A robot's forearm has a belt drive on each side, and each needs a cover. The sides match when turned half a turn about the forearm's axis. Places are (toward the elbow, up) in mm from the wrist axis.

- Seat: a flat face, rounded to radius 43 about the wrist axis, widening to ±51 by 140 and ending at a square shoulder at 225
- The shoulder stands 15 mm above the face; the cover ends flush with it
- M3 threads at (−37, 0), (30, ±38), (120, ±45), (210, ±45)
- Gasket 0.8 mm when pressed
- Pulleys reach 9.5 mm above the face; belts run along the centre line within ±12.3
- Two screw heads, 8.5 mm across and 5 mm long, stick out of the shoulder at ±39 up, centred 5.5 mm above the face; they stay outside the seal
- M4 threads outside at (79, ±21) for hose clips
- IP54, knocks; 800 a year

The seat is even above and below the centre line, so one cover fits both sides and one pattern makes all 800. It is sand-cast in A356, faced, milled for the niches and screw recesses, drilled, tapped and painted.

Height is tight. Above the gasket 14.2 mm is left, and a 3.2 mm wall puts the inside 11.8 mm above the face, 2.3 mm clear of the pulleys.

The rear end stops 1.3 mm short of the shoulder at the rim and, with its draft, 1.6 mm at the top, since a cast edge cannot be fitted closer without milling. Two niches there, 12 mm wide and 10 mm deep, take the screw heads. Each has a 4 mm wall that runs into the nearest screw boss, so the heads stay outside the sealed room.

The clip threads sit in bosses that taper inward and pass the belt's edge by almost 3 mm. The holes are blind. Seven screws lie in recesses open to the edge, with 6 mm of metal under their heads.

The part in FreeCAD (millimetres):

```python
"""Forearm cover, as it sits on the forearm's -y side, with its outside toward -y.

x = 0 is the elbow's axis (axis 3) and x grows toward the elbow; the wrist axis, from which the brief measures, is at x = -585, z = 0.
z is up, and the face under the gasket is at y = -47.
"""

import math
import FreeCAD as App
import Part
from FreeCAD import Vector

FOREARM = 585  # axis 3 to the wrist centre
DRAFT = math.tan(math.radians(1.2))
STOCK = 2.5  # left on a casting for machining
GASKET_FITTED = 0.8
PITCH = 0.7  # M4
CLEARANCE = 3.4  # M3
COUNTERBORE = 6.5
EYE_D = 14  # tapped bosses for the user's brackets
FOREARM_HALF, FOREARM_HIGH, FOREARM_EDGE = 62, 51, 7
COVER_END = -360
FORK_FACE = 47
TIP_R = 43
COVER_SEAM = 1.2  # before the fork's shoulder, which is a closed wall; the cover's end is as cast
FORK_SIDE = [(-FOREARM, 0, TIP_R), (-445, 700 - FOREARM_HIGH, 700), (-235, -FOREARM_HIGH, 0), (-235, FOREARM_HIGH, 0), (-445, FOREARM_HIGH - 700, 700)]
FORK_COVER_SCREWS = [(-622, 0), *((x, side * z) for x, z in ((-555, 38), (-465, 45), (-375, 45)) for side in (1, -1))]
FORK_COVER_EYES = [(-506, 21), (-506, -21)]
JOINT_SCREWS = (52.5, 39)
SEAT = -FORK_FACE - GASKET_FITTED  # y of the cover's rim
HIGH = FOREARM_HALF - FORK_FACE - GASKET_FITTED  # rim to the outside
OUT = Vector(0, -1, 0)


def at(u, v, h=0):
    """The place (x, z) at a height above the seat."""
    return Vector(u, SEAT - h, v)


def oblong(u0, u1, v0, v1, r=0):
    return [(u0 + r, v0 + r, r), (u1 - r, v0 + r, r), (u1 - r, v1 - r, r), (u0 + r, v1 - r, r)]


def hull(circles):
    """The outline of a band drawn taut round all these circles."""
    ways = [(math.cos(math.radians(a)), math.sin(math.radians(a))) for a in range(2, 360, 5)]
    return list(dict.fromkeys(max(circles, key=lambda c: c[0] * u + c[1] * v + c[2]) for u, v in ways))


def arcs(outline, inset=0):
    """The outline moved in by inset, as (start, middle, end, radius) for each corner; straight lines join them."""
    ways = []
    for a, b in zip(outline, outline[1:] + outline):
        ways.append(math.atan2(b[1] - a[1], b[0] - a[0]) - math.asin((b[2] - a[2]) / math.dist(a[:2], b[:2])))
    out = []
    for (u, v, r), come, go in zip(outline, ways[-1:] + ways, ways):
        turn = (go - come) % math.tau if r > 0 else (go - come + math.pi) % math.tau - math.pi
        sharp = r == 0 or 0 < r <= inset
        reach = (r - inset) / (math.cos(turn / 2) if sharp else 1)
        turns = [come + turn / 2] * 3 if sharp else [come, come + turn / 2, go]
        out.append((*((u + reach * math.sin(a), v - reach * math.cos(a)) for a in turns), 0 if sharp else r - inset))
    return out


def loop(outline, h=0, inset=0):
    corners, edges = arcs(outline, inset), []
    for (a, m, b, r), after in zip(corners, corners[1:] + corners):
        if r:
            edges.append(Part.Arc(at(*a, h), at(*m, h), at(*b, h)).toShape())
        edges.append(Part.LineSegment(at(*b, h), at(*after[0], h)).toShape())
    return Part.Wire(edges)


def prism(outline, low, high):
    return Part.Face(loop(outline, low)).extrude(OUT * (high - low))


def tapered(outline, steps):
    """The outline lofted through steps of (height, inset)."""
    return Part.makeLoft([loop(outline, h, inset) for h, inset in steps], True, True)


def rod(centre, d, low, high):
    return Part.makeCylinder(d / 2, high - low, at(*centre, low), OUT)


def cone(centre, d, low, high, top_d):
    return Part.makeCone(d / 2, top_d / 2, high - low, at(*centre, low), OUT)


def inset_outline(outline, inset):
    return [(u, v, r - inset) for u, v, r in outline]


def fork_cover_form(inset=0):
    """The near cover: its rear end is square against the fork's shoulder."""
    high = HIGH - inset
    low = -STOCK - bool(inset)
    form = tapered(FORK_SIDE, [(low, inset - (high - low) * DRAFT), (high, inset)])
    outside = min(form.Faces, key=lambda f: f.CenterOfMass.y)
    form = form.makeFillet(FOREARM_EDGE - inset, outside.Edges)
    end = COVER_END - COVER_SEAM - 1.5 * inset
    section = Part.makePolygon([at(-700, -80, -5), at(end, -80, -5), at(end - 20 * DRAFT, -80, 15), at(-700, -80, 15), at(-700, -80, -5)])
    return form.common(Part.Face(section).extrude(Vector(0, 0, 160)))


WALL, GRIP = 3.2, 6  # GRIP: metal under a screw's head
NICHE_H, NICHE_WALL = 10, 4  # the heads of the fork's screws lie in niches of the covers, outside the sealed room
NICHES = [oblong(COVER_END - 6.5, COVER_END + 10, z - 6, z + 6, 3.5) for z in (-JOINT_SCREWS[1], JOINT_SCREWS[1])]
OUTLINE = [*FORK_SIDE[:2], (COVER_END - COVER_SEAM, -FOREARM_HIGH, 0), (COVER_END - COVER_SEAM, FOREARM_HIGH, 0), FORK_SIDE[4]]
EYE_DEEP, EYE_BOSS, RECESS_W = 1.5, 10, 6


def niche_boss(niche, screws):
    """The wall round a niche runs into the boss of the nearest screw."""
    nearest = min(screws, key=lambda p: math.dist(p, niche[0][:2]))
    return hull([*inset_outline(niche, -NICHE_WALL), (*nearest, 7)])


def cover_room():
    """The inside, less a boss behind each screw and each eye, and round each niche."""
    boss = COUNTERBORE + 5
    room = fork_cover_form(WALL)
    room = room.cut([cone(p, boss, -5, 40, boss + 3) for p in FORK_COVER_SCREWS])
    for p in FORK_COVER_EYES:
        room = room.cut(cone(p, 9, HIGH - EYE_BOSS, HIGH, EYE_D + 3))
    for niche in NICHES:
        room = room.cut(tapered(niche_boss(niche, FORK_COVER_SCREWS), [(-5, 0), (20, -25 * DRAFT)]))
    return room


def screw_recess(place):
    """Open toward the cover's nearest edge."""
    centre = at(*place)
    edge = loop(OUTLINE).distToShape(Part.Vertex(centre))[1][0][0]
    mouth = edge + (edge - centre).normalize() * (RECESS_W / 2 + 2)
    return prism([(*p, RECESS_W / 2) for p in (place, (mouth.x, mouth.z))], GRIP, GRIP + 26)


def cover_cuts():
    # everything beyond the rim's face
    cuts = [Part.makeBox(360, 12, 192, Vector(-673, SEAT, -96))]
    cuts += [prism(niche, -1, NICHE_H) for niche in NICHES]
    cuts += [screw_recess(p) for p in FORK_COVER_SCREWS]
    cuts += [rod(p, CLEARANCE, -1, GRIP) for p in FORK_COVER_SCREWS]
    face = HIGH - EYE_DEEP
    for p in FORK_COVER_EYES:
        cuts.append(rod(p, EYE_D, face, face + 2))
        # the thread at its major diameter, and the core hole under it
        cuts.append(rod(p, 4, face - 5, face))
        cuts.append(rod(p, 4 - PITCH, face - 5 - 2 * PITCH, face))
    return cuts


def make_forearm_cover():
    shell = fork_cover_form().cut(cover_room())
    for cutter in cover_cuts():
        shell = shell.cut(cutter)
    return shell.removeSplitter()


result = make_forearm_cover()
Part.show(result)
```
